Four of these a year hold the shoulder plate of an android bust above its chest plate, at the corners of the frame. The clear height between the plates is 144 mm. Heights below are from the chest plate's top face.

- Each plate has a 5.5 mm hole on the post's axis, and an M5 screw reaches 12 mm past it.
- A body shell bears on the front of the front pair, another on the back of the rear pair, each with M3 screws at 57 and 121 mm.
- On the rear pair a spring hangs from a 4 mm shoulder screw with an M3 thread, 111 mm up, facing inward. It pulls with about 21 N.
- A servo ends 11 mm ahead of the rear posts' axes.

If the neck drives stall, each front post is pulled with up to 600 N. One design should serve all four corners.

Square bar suits this better than round: the shell and the spring's screw each get a flat face, at right angles to each other. I saw 12 mm square 6061-T6 to 144 mm and drill and tap it in a jig.

Strength doesn't set the section. At an M3 cross hole, 12 × 12 − 12 × 3 = 108 mm² remain, and 600 N gives 5.6 MPa. The M5 end threads set it, since they keep 3.5 mm of wall. The bar still clears the servo by 5 mm.

The end threads are 14 mm deep for 12 mm of screw. Even with the tap's run-out, the upper one ends 6 mm above the nearest cross hole. The M3 threads run right through, two from front to back and one from side to side. So the same post fits front or rear, left or right, and only one drilling jig is needed.

CAD program (FreeCAD, mm):

```python
"""Post."""

import math
import FreeCAD as App
import Part
from FreeCAD import Vector

PITCH = {3: 0.5, 4: 0.7, 5: 0.8}
TAP_RUNOUT = 3
SHOULDER_SCREW = (3, 4, 6, 7)  # thread, shoulder, its length, length of the thread
CHEST_Z, SHOULDER_Z, PLATE_T = 295, 443, 4
POST_W = 12
SHELL_SCREW_Z = (356, 420)
SPRING_TOP = 410


def spot(axis, u, v, w):
    return Vector(*{"x": (w, u, v), "y": (u, w, v), "z": (u, v, w)}[axis])


def holes(axis, spots, d, start, end):
    way = spot(axis, 0, 0, end - start)
    return [Part.makeCylinder(d / 2, abs(end - start), spot(axis, u, v, start), way) for u, v in spots]


def blind_threads(axis, spots, d, start, end):
    runout = math.copysign((TAP_RUNOUT - 1.5) * PITCH[d], end - start)
    return holes(axis, spots, d, start, end) + holes(axis, spots, d - PITCH[d], end, end + runout)


POST_LENGTH, POST_TAP = SHOULDER_Z - CHEST_Z - PLATE_T, 14

post = Part.makeBox(POST_W, POST_W, POST_LENGTH, Vector(-POST_W / 2, -POST_W / 2, 0))
cuts = blind_threads("z", [(0, 0)], 5, 0, POST_TAP)
cuts += blind_threads("z", [(0, 0)], 5, POST_LENGTH, POST_LENGTH - POST_TAP)
cuts += holes("y", [(0, z - CHEST_Z - PLATE_T) for z in SHELL_SCREW_Z], 3, -POST_W, POST_W)
cuts += holes("x", [(0, SPRING_TOP - CHEST_Z - PLATE_T)], SHOULDER_SCREW[0], -POST_W, POST_W)  # tapped, for the spring's shoulder screw
for tool in cuts:
    post = post.cut(tool)

result = post
Part.show(result)
```
